This part carries the six keys on a toy robot's back and covers its main board. Datum: x = 0 on the centreline, y rearward from the wheel axle, z up from the floor (mm).

The board's top is at z 95.6. Its switches stand at (±18.5, -38.5), (±22, -23.5), (0, -48) and (0, -31), with plungers up to z 97.65 and 0.25 travel. Screws of 2.6, with 4.9 heads, pass through part and board at (±23.5, -51.5) and (±12, -14.5).

The surrounding tray measures 57.9 by 48.3 at z 101, centred on y -33. Its rim rises from z 101 in front to 106 behind. Both side walls, outside at x ±31.2, are notched from y -42 to -27 above z 96. A switch knob fills the notch at -x up to z 100.8; the other must be shut. The sounder at (0, -17.5) and the microphone at (-12, -50) need openings. We build 100,000 a year.

Six loose keys would need six pieces and a frame. One ABS moulding does it all, with each key on its own spring arm in the plate.

The plate is 1.6 mm thick, but an arm that thick would be stiff. Each arm is 8 long, 4.4 wide and thinned to 1 mm. To close the 0.35 mm gap and press the plunger 0.25, the stem moves 0.6 mm. That takes about 0.9 N and bends the root to about 15 MPa. At 1.6 mm it would take four times the force.

Slots of 1 mm free the keys, which are hollow below. Their tops, at z 106.4 and 109, stand above the sloping rim.

Four posts reach down to the board, and the screw heads sink into them, so the same screws clamp board and keypad. The plate's side wings lie in the notches at z 101, 0.2 above the knob. A skirt 16.5 long shuts the free notch.

CAD program (CadQuery, mm):

```python
"""Keypad. Six keys on spring arms, in a plate that covers the main board."""

import math
import cadquery as cq

WALL, THIN = 1.5, 1.5  # walls of the shells and of small pieces
CORE_DRAFT = 0.6
CLEAR_D = 2.9
WELL_D = 5.6
RIB_DRAFT = 0.5
DECK_HALF = 31.2
TRAY_HALF = 29
TRAY_FRONT = -57
TRAY_REAR = -9
NOTCH_FRONT = -42
NOTCH_REAR = -27
BOARD_T = 1.2
MAIN_BOARD_Y = -33
MAIN_BOARD_Z = 94.4
BOARD_SCREWS = [(23.5, -51.5), (-23.5, -51.5), (12, -14.5), (-12, -14.5)]
KEYPAD_Z, KEYPAD_T, KEY_W, KEY_L, KEY_ARM, KEY_ARM_W, KEY_GAP, KEY_STEM_Z = 101, 1.6, 8, 6, 8, 4.4, 1, 98
KEY_ARM_T = 1  # thinner than the plate, so that it springs
KEYS = [(18.5, -38.5, 106.4, -1), (-18.5, -38.5, 106.4, 1), (22, -23.5, 109, -1), (-22, -23.5, 109, 1), (0, -48, 106.4, 1), (0, -31, 106.4, -1)]  # x, y, top, side of its arm
SOUNDER, MICROPHONE = (0, -17.5), (-12, -50)
SOUND_HOLE_D, SOUND_RING_R = 1.6, 3.2
SKIRT_X = (27.3, 28.5)  # shuts the other notch


def tan(degrees):
    return math.tan(math.radians(degrees))


def plate(width, length, thickness, x=0, y=0):
    """A plain plate that stands on the underside of the keypad."""
    return cq.Workplane("XY", origin=(x, y, KEYPAD_Z)).box(width, length, thickness, centered=(True, True, False))


def key_outline(inset, z):
    """The outline of a key at height z, moved inward by inset."""
    return (
        cq.Sketch()
        .rect(KEY_W - 2 * inset, KEY_L - 2 * inset)
        .vertices()
        .fillet(max(0.8 - inset, 0.2))
        .moved(cq.Location((0, 0, z)))
    )


def key_prism(z0, z1, draft, inset=0.0):
    """The outline at z0, lofted to z1 and narrowing on its way."""
    return (
        cq.Workplane("XY")
        .placeSketch(key_outline(inset, z0), key_outline(inset + (z1 - z0) * tan(draft), z1))
        .loft(ruled=True)
    )


def well(at, floor, mouth, d=WELL_D, through=WALL + 1):
    """The hollow that takes a screw's head, and the hole for its shank."""
    profile = [(0, floor - through), (CLEAR_D / 2, floor - through), (CLEAR_D / 2, floor), (d / 2, floor), (d / 2 + (mouth - floor) * tan(CORE_DRAFT), mouth), (0, mouth)]
    return cq.Workplane("XZ").polyline(profile).close().revolve(360, (0, 0, 0), (0, 1, 0)).translate((*at, 0))


top, board_top = KEYPAD_Z + KEYPAD_T, MAIN_BOARD_Z + BOARD_T

keypad = (
    plate(2 * TRAY_HALF - 0.7, TRAY_REAR - TRAY_FRONT - 0.4, KEYPAD_T, y=MAIN_BOARD_Y)
    .edges("|Z")
    .fillet(2)
    .union(plate(2 * DECK_HALF - 0.4, NOTCH_REAR - NOTCH_FRONT - 0.6, KEYPAD_T, y=(NOTCH_FRONT + NOTCH_REAR) / 2))
)

sound_holes = (
    cq.Workplane("XY", origin=(0, 0, KEYPAD_Z))
    .pushPoints([SOUNDER, MICROPHONE])
    .circle(SOUND_HOLE_D / 2)
    .extrude(KEYPAD_T)
)
sound_ring = (
    cq.Workplane("XY", origin=(*SOUNDER, KEYPAD_Z))
    .polarArray(SOUND_RING_R, 0, 360, 6)
    .circle(SOUND_HOLE_D / 2)
    .extrude(KEYPAD_T)
)
keypad = keypad.cut(sound_holes).cut(sound_ring)

for x, y, high, side in KEYS:
    arm_x = side * (KEY_W + KEY_ARM) / 2
    gap = (
        plate(KEY_W + 2 * KEY_GAP, KEY_L + 2 * KEY_GAP, KEYPAD_T)
        .edges("|Z")
        .fillet(0.8 + KEY_GAP)
        .union(plate(KEY_ARM, KEY_ARM_W + 2 * KEY_GAP, KEYPAD_T, x=arm_x))
    )
    stem = (
        cq.Workplane("XY", origin=(0, 0, KEY_STEM_Z))
        .circle(1.8 / 2)
        .extrude(high - 1 - KEY_STEM_Z, taper=-CORE_DRAFT)
    )
    key = (
        cq.Workplane("XY")
        .placeSketch(key_outline(0, KEYPAD_Z))
        .extrude(KEYPAD_T)
        .union(key_prism(top, high, 2))
        .cut(key_prism(KEYPAD_Z, high - THIN, 2, 1.3))
        .union(stem)
        .union(plate(KEY_ARM, KEY_ARM_W, KEY_ARM_T, x=arm_x))
    )
    keypad = keypad.cut(gap.translate((x, y, 0))).union(key.translate((x, y, 0)))

bosses = (
    cq.Workplane("XY", origin=(0, 0, board_top))
    .pushPoints(BOARD_SCREWS)
    .circle((WELL_D + 2.2) / 2)
    .extrude(KEYPAD_Z + 0.5 - board_top, taper=-CORE_DRAFT)
)
skirt = (
    cq.Workplane("XY", origin=(sum(SKIRT_X) / 2, (NOTCH_FRONT + NOTCH_REAR - 0.5) / 2, KEYPAD_Z))
    .rect(SKIRT_X[1] - SKIRT_X[0], NOTCH_REAR - NOTCH_FRONT + 1.5)
    .extrude(board_top + 0.2 - KEYPAD_Z, taper=RIB_DRAFT)
)
keypad = keypad.union(bosses).union(skirt)

for at in BOARD_SCREWS:
    keypad = keypad.cut(well(at, board_top + THIN, top + 1, WELL_D - 0.2))

result = keypad
```
